Job: close the front of a robot torso's frame, keep it square and carry the chest shell. Quantity: 20 a year. x is measured from the middle, z from the table.

It lies against the edges of five upright or level plates, which have M4 threads:
- flanks at x = ±133, z = 30, 150 and 280;
- shoulder plates at x = ±167, z = 324 and 422;
- neck deck at x = ±45, z = 420.

The chest shell has 10 mm posts for 2.9 mm tapping screws at (±58, 385) and (±123, 168), driven from behind. A lamp lead crosses at (0, 300).

The base's top is at z = 8. The shell leaves room to x = ±138.5 up to z = 312, and above that to ±172.5 and z = 431. An arm at its peak torque of 70 N m pushes 700 N up or down at x = ±167. Low mass matters.

The arm's load lies in the plate's own plane, so a flat sheet does the job. I cut it from 4 mm 6061 by laser, holes included, and nothing needs machining afterwards.

It fills the shell's outline: 276 mm wide at the flanks and 343.6 mm at the shoulders, from z = 8 to 429. Five windows with 12 mm corners take out about 0.75 kg. What stays is a frame of strips along the screw lines, with a bar across at z = 202 to 220 and a deeper one under the shoulders.

Beside the largest window the strip is 26 mm wide. At its screw hole 86 mm² are left, with a section modulus of about 300 mm³. A shoulder's 700 N acts 43.7 mm outside the middle of that section, which makes 30.6 N m, so alone the strip would see 30,600 / 300 + 700 / 86 = 110 MPa, low for 6061-T6.

The frame holes are 4.5 mm, which lets the box be squared before tightening. The chest's are 3.4 mm. The lamp lead passes through the second window.

CAD program (CadQuery, mm):

```python
"""Front plate, drawn lying flat: y is the height above the table (the brief's z), and z runs forward from the face that lies on the frame."""

import cadquery as cq

RIGHT, LEFT = -1, 1  # the robot's own sides, as signs of x
SIDE = {RIGHT: "right", LEFT: "left"}
CLEAR = {2: 2.4, 2.5: 2.9, 3: 3.4, 4: 4.5, 5: 5.5}
CHEST_X = 175
BASE_T = 8
FRAME_T = 4
FLANK_X = 138
FLANK_T = 8
FLANK_SCREWS_Z = (30, 150, 280)
FLANK_INSET = 1
SHOULDER_PLATE_T, SHOULDER_PLATE_Z, SHOULDER_SCREWS_Z = 12, (313, 430), (324, 422)
DECK_Z = 416
DECK_T = 8
DECK_SCREW_X = 45
CHEST_POSTS = [(x * s, z) for x, z in ((58, 385), (123, 168)) for s in (-1, 1)]


def holes(body, spots, d):
    """Through holes, drilled from the front face."""
    return body.faces(">Z").workplane(origin=(0, 0, FRAME_T)).pushPoints(spots).hole(d)


def frame_screws():
    """Where the plate is screwed to the flanks, the shoulder plates and the neck deck."""
    half = [(FLANK_X - FLANK_T / 2 - FLANK_INSET, z) for z in FLANK_SCREWS_Z] + [(CHEST_X - SHOULDER_PLATE_T + 4, z) for z in SHOULDER_SCREWS_Z] + [(DECK_SCREW_X, DECK_Z + DECK_T / 2)]
    return [(s * x, z) for s in SIDE for x, z in half]


def frame_plate():
    low, high = SHOULDER_PLATE_Z[0] + 2, SHOULDER_PLATE_Z[1] - 1
    half = [(FLANK_X, BASE_T), (FLANK_X, low), (CHEST_X - 3.2, low), (CHEST_X - 3.2, high)]
    outline = half + [(-x, z) for x, z in reversed(half)]
    plate = cq.Workplane("XY").polyline(outline).close().extrude(FRAME_T).edges("|Z").fillet(3)
    return holes(plate, frame_screws(), CLEAR[4])


def windows(body, *places):
    for x, y, w, h in places:
        window = cq.Workplane("XY").center(x, y).rect(w, h).extrude(20).edges("|Z").fillet(min(w, h, 60) / 5)
        body = body.cut(window)
    return body


part = frame_plate()
part = windows(part, (0, 116, 224, 172), (0, 262, 216, 84), (0, 372, 84, 60), *[(s * 112, 376, 70, 64) for s in SIDE])
part = holes(part, CHEST_POSTS, CLEAR[3])

result = part
```
